Design the heated face of a soldering table, 20 a year. It takes backing plates up to 2,700 x 900 mm and 4.9 kN spread, sagging under 0.3 mm per metre; frame posts are 963 mm apart, but 1,659 in the front row, where a cabinet stands between them. It reaches 180 °C within 75 minutes on 24.8 kW, even within ±5 °C, and stands 200 °C, indium and isopropanol. Run-off must fall into troughs starting at x ±1,470, y ±500 (mm from the middle, y rearward).

- Heaters: 48 cartridges 12 x 1,000, plugs M16 x 1.5, drawn out forward, twelve per quarter.
- Studs M12 below: x ±1,369.6, ±888.1 at y -380, 0, 380; x ±556.5, 75 at y -170, 0, 380.
- Sensors M8 below: x ±375, ±1,125 at y 0, 50; tips 15 under the face.
- Front edge: eleven M5 screws 250 apart; M6 earths at x 312.5, 562.5; a cover sheet entering 7 mm, 8 below the face, against 8 x 6 sponge.
- Four M16 lifting eyes.

Even heat over 3 m calls for a thick, conductive plate in one piece. I use 6061-T6, 3,000 x 1,020 x 50 mm: 413 kg before drilling, where steel would be 1,200 kg. Heating takes 413 x 900 x 160 / 24,800 = 2,400 s, or 40 minutes before losses. It overhangs the troughs' inner edges by 10 mm at the sides and 30 mm at the ends.

It is roughed, stress-relieved so that it stays flat, then finish-milled and gun-drilled.

- **Bores:** 12.3 mm, 1,008 mm deep, every 62.5 mm on the middle plane. The 18.9 mm of metal above them spreads the heat.
- **Other holes:** the studs pass between bores with at least 6 mm of wall. Sensors, edge screws and lifting eyes lie midway between bores.
- **Sag:** the load over 2.7 m and the plate's own 4.05 kN over 3 m make w 3.16 N/mm. Even if the whole plate bridged the front row's 1,659 mm, 5wL⁴/384EI = 0.49 mm with the 60 GPa that E falls to at 200 °C, or 0.295 mm per metre. The closer posts behind make it less.
- **Front slot:** 13 x 6 mm. Sheet and sponge need 7 + 8 mm, so the sponge is squeezed 2 mm.

The upper edges have a 1 mm chamfer.

The part in CadQuery (millimetres):

```python
"""Hot plate. Four M16 holes in the long edges take the eye bolts that it is hoisted by."""

import cadquery as cq

SIDES = (-1, 1)
TUBE = 50.8
CORE = {4: 3.3, 5: 4.2, 6: 5, 8: 6.8, 12: 10.2, 16: 14}
FRAME_L = 2940
END_X = (FRAME_L - TUBE) / 2
BAY = END_X / 3
PLATE_L = 3000
PLATE_W = 1020
PLATE_T = 50
PLATE_CHAMFER = 1
PLATE_FRONT = -PLATE_W / 2
ZONES = 4
ZONE_L = PLATE_L / ZONES
ZONE_X = [(k - 1.5) * ZONE_L for k in range(ZONES)]
M5_HOLE, M6_HOLE, EYE_HOLE = ((5, 10), (CORE[5], 14)), ((6, 14), (CORE[6], 18)), ((16, 34), (CORE[16], 42))
GROUP_HEATERS, GROUP_PITCH = 4, ZONE_L / 3
HEATER_PITCH = GROUP_PITCH / GROUP_HEATERS
GROUP_X = [x + k * GROUP_PITCH for x in ZONE_X for k in (-1, 0, 1)]
HEATER_X = [x + (k - 1.5) * HEATER_PITCH for x in GROUP_X for k in range(GROUP_HEATERS)]
HEATER_D = 12
HEATER_L = 1000
PLUG_D, PLUG_PITCH, PLUG_L = 16, 1.5, 12
HEATER_HOLE = ((PLUG_D, PLUG_L + 3), (PLUG_D - PLUG_PITCH, PLUG_L + 7), (HEATER_D + 0.3, HEATER_L + 8))
PLATE_EARTH_X, LIFT_EYE_X = (5 * HEATER_PITCH, 9 * HEATER_PITCH), 13 * HEATER_PITCH  # between the bores
SENSOR_DEPTH = 35
WELL_Y = (0, 50)
WELLS = [(x, y) for y in WELL_Y for x in ZONE_X]
WELL_HOLE = ((8, 13), (CORE[8], 18), (5, SENSOR_DEPTH))
STUD_OFFSET = 75
STUD_Y = 380
STUD_BEHIND_CABINET = -170
STUD_DEPTH = 24
STUD_HOLE = ((12, STUD_DEPTH + 3), (CORE[12], STUD_DEPTH + 9))
SUPPORTS = [(k, -1 if k in (-1, 2, 3) else 1, y) for k in range(-3, 4) for y in (-STUD_Y if abs(k) > 1 else STUD_BEHIND_CABINET, 0, STUD_Y)]
STUDS = [(k * BAY + way * STUD_OFFSET, y) for k, way, y in SUPPORTS]
EDGE_SLOT = (13, 6)
EDGE_LIP = 5
TRAY_SCREW_X = [GROUP_PITCH * k for k in range(-5, 6)]


def blind_holes(body, workplane, points, steps):
    """Cut stepped holes along the workplane's normal; each step is a diameter and the depth that it reaches."""
    for d, depth in steps:
        body = body.copyWorkplane(workplane).pushPoints(points).circle(d / 2).cutBlind(depth)
    return body


def in_edge(side=-1):
    """Workplane half-way up a long edge of the plate, looking into it."""
    return cq.Workplane(cq.Plane(origin=(0, side * PLATE_W / 2, PLATE_T / 2), xDir=(1, 0, 0), normal=(0, -side, 0)))


plate = (
    cq.Workplane("XY")
    .box(PLATE_L, PLATE_W, PLATE_T, centered=(True, True, False))
    .faces(">Z")
    .edges()
    .chamfer(PLATE_CHAMFER)
)
slot = cq.Workplane("XY", origin=(0, PLATE_FRONT, PLATE_T - EDGE_LIP - EDGE_SLOT[1])).box(
    PLATE_L, *EDGE_SLOT, centered=(True, False, False)
)
plate = plate.cut(slot)

for xs, steps in ((HEATER_X, HEATER_HOLE), (TRAY_SCREW_X, M5_HOLE), (PLATE_EARTH_X, M6_HOLE)):
    plate = blind_holes(plate, in_edge(), [(x, 0) for x in xs], steps)
for s in SIDES:
    plate = blind_holes(plate, in_edge(s), [(-LIFT_EYE_X, 0), (LIFT_EYE_X, 0)], EYE_HOLE)
for points, steps in ((STUDS, STUD_HOLE), (WELLS, WELL_HOLE)):
    plate = blind_holes(plate, cq.Workplane("XY"), points, steps)

result = plate
```
